The cables of a robot rise through the middle of its turning joint, which is full of oil. Something has to keep the two apart: a fixed lining, standing in the base.

Heights are from the top of the base's deck, on the joint's axis.

- Base: bore 86 mm, from 0 down to −37, with a 0.8 mm lead-in at the top; press fit.
- Reducer: surrounds you with a bore of 94, from 0 up; its hollow shaft turns.
- Shaft seal 90 × 110 × 12, in the turning column, from 172 to 184.
- A plastic bush goes into each end to guide the cable conduit; both fit a 78 mm bore. The upper end may stand up to 10 mm above the seal.

The column turns ±185° at up to 123°/s. Condensation collects inside. The only load is the rubbing conduit. Make it for 1,500 robots a year.

The piece must seal oil outside, stay free of rust inside and give a lip seal a smooth track. It is turned from thick stainless tube, 304, which needs no coating where the seal runs. Turning leaves a fine spiral that pumps oil past a lip, so the seal's track, from 170 to 184, is then plunge-ground to Ra 0.2 to 0.8 µm. At 123°/s the lip slides at only 2.15 rad/s × 45 mm = 0.1 m/s, so the surface isn't hardened.

The outside is 90 mm from the deck upward, which suits the seal and leaves 2 mm all round to the reducer. Below the deck it steps down to 86.06 for a press fit 35 mm long. The step lands on the deck and sets the height, so no screws are needed. The step's outer edge has only a 0.2 mm break, so it lands on a ring 1 mm wide: with a 1 mm lead-in there, and the bore's 0.8, the ring would be only 0.2 mm wide.

The bore is 78 throughout and takes the same bush at either end. This leaves a wall of 6 mm, and 4 in the press fit. The lower end and the bore have 1 mm lead-ins. On the outside of the upper end that is too little for the seal: it would still be 88 mm across, where a lip for 90 mm needs a taper that starts at 85.5, at 30° or less, or it may be cut when it is pushed over. So the tube ends 4 mm above the seal, and those last 4 mm taper from 90 to 85.5, which is 29°, with no burr where the taper meets the track.

The part in build123d (millimetres):

```python
"""Cable tube. z runs up from the floor; the brief's zero, the face that the step lands on, is at z = 240 (DECK_TOP - 5)."""

from collections import namedtuple
from build123d import *

PRESS = 0.03
Bolts = namedtuple("Bolts", "circle angles size length")
Sun = namedtuple("Sun", "d bore seat start shoulder key")
Reducer = namedtuple("Reducer", "d pilot back flange front out carrier hollow case_bolts out_bolts sun ratio newton_metres kg through tapped", defaults=[False, False])


def evenly(count, first=0.5):
    return tuple(360 * (k + first) / count for k in range(count))


R1 = Reducer(446, 380, 8, 80, 100, 110, 330, 94, Bolts(416, evenly(24), 12, 100), Bolts(250, evenly(12), 16, 60), Sun(116, 94, 110, -35, -13, 16), 55, 4900, 98)
RING_Z = 350  # the column's underside
DECK_UNDER, DECK_TOP = 203, RING_Z - R1.out + 5
TUBE_TOP = 428
Turned = namedtuple("Turned", "outside inside grooves inner_grooves threads inner_threads edge", defaults=[(), (), (), (), (), 0.5])


def cornered(points):
    """The sketch inside the points; a third number rounds that corner."""
    if sum(p[0] * q[1] - q[0] * p[1] for p, q in zip(points, [*points[1:], points[0]])) < 0:
        points = points[::-1]
    with BuildSketch() as sketch:
        Polygon(*[p[:2] for p in points], align=None)
        for x, y, r in (p for p in points if len(p) > 2):
            fillet(sketch.vertices().sort_by_distance((x, y, 0))[0], r)
    return sketch.sketch


def spin(points, at=Plane.XY, mode=Mode.ADD):
    """Revolves a section of (radius, height) about the plane's normal."""
    return revolve(cornered(points).moved(at.location * Plane.XZ.location), Axis(at.origin, at.z_dir), mode=mode)


def to_axis(points):
    """A profile closed along the axis."""
    return [(0, points[0][1])] * bool(points[0][0]) + list(points) + [(0, points[-1][1])] * bool(points[-1][0])


def rod(d, start, end, at=Plane.XY, mode=Mode.ADD, points=((0, 0),)):
    with Locations(*[at.location * Pos(x, y, (start + end) / 2) for x, y in points]):
        Cylinder(d / 2, abs(end - start), mode=mode)


def steps(profile):
    """(diameter, from, to) for each step of a turned profile."""
    ends = [profile[0], *(z for _, z in profile[1:])]
    return [(d, a, b) for (d, _), a, b in zip(profile[1:], ends, ends[1:])]


def chamfered(profile, edge, side):
    """The (radius, z) corners of a turned outside (side 1) or inside (-1), with a lead-in on each edge that stands out."""
    rows, points = steps(profile), []
    for k, (d, a, b) in enumerate(rows):
        for z, other, way in ((a, k - 1, 1), (b, k + 1, -1)):
            drop = side * (d - rows[other][0]) / 2 if 0 <= other < len(rows) else edge + 1
            lead = min(edge, drop - 0.5)
            if d and 0 < drop < 0.45:
                points += [(d / 2, z + way)]
            else:
                points += [(d / 2 - side * lead, z), (d / 2, z + way * lead)][::way] if d and lead > 0.2 else [(d / 2, z)]
    return points


def turn(shape):
    spin(to_axis(chamfered(shape.outside, shape.edge, 1)))
    hollow = []
    for point in [*chamfered(shape.inside, shape.edge, -1), (0, 0)] if shape.inside else []:
        if point[0]:
            hollow.append(point)
        elif hollow:
            spin(to_axis(hollow), mode=Mode.SUBTRACT)
            hollow = []
    for d, a, b in shape.grooves:
        spin([(d / 2, a), (d / 2 + 8, a), (d / 2 + 8, b), (d / 2, b)], mode=Mode.SUBTRACT)
    for d, a, b in shape.inner_grooves:
        rod(d, a, b, mode=Mode.SUBTRACT)


STEP_BREAK, SEAL_TAPER = 0.2, (85.5, 4)  # a break so small leaves the step 1 mm to land on; end diameter and length of the taper that spreads the seal's lip
# The outside from the step up: radius, z
TRACK = [(45 - STEP_BREAK, DECK_TOP - 5), (45, DECK_TOP - 5 + STEP_BREAK), (45, TUBE_TOP - SEAL_TAPER[1]), (SEAL_TAPER[0] / 2, TUBE_TOP)]
# The press fit, drawn 5 up into the wider part so that they join, and the bore through both
TUBE = Turned((DECK_UNDER + 2, (86 + 2 * PRESS, DECK_TOP)), (DECK_UNDER + 2, (78, TUBE_TOP)), edge=1)

with BuildPart() as tube:
    spin(to_axis(TRACK))
    turn(TUBE)

result = tube.part
```
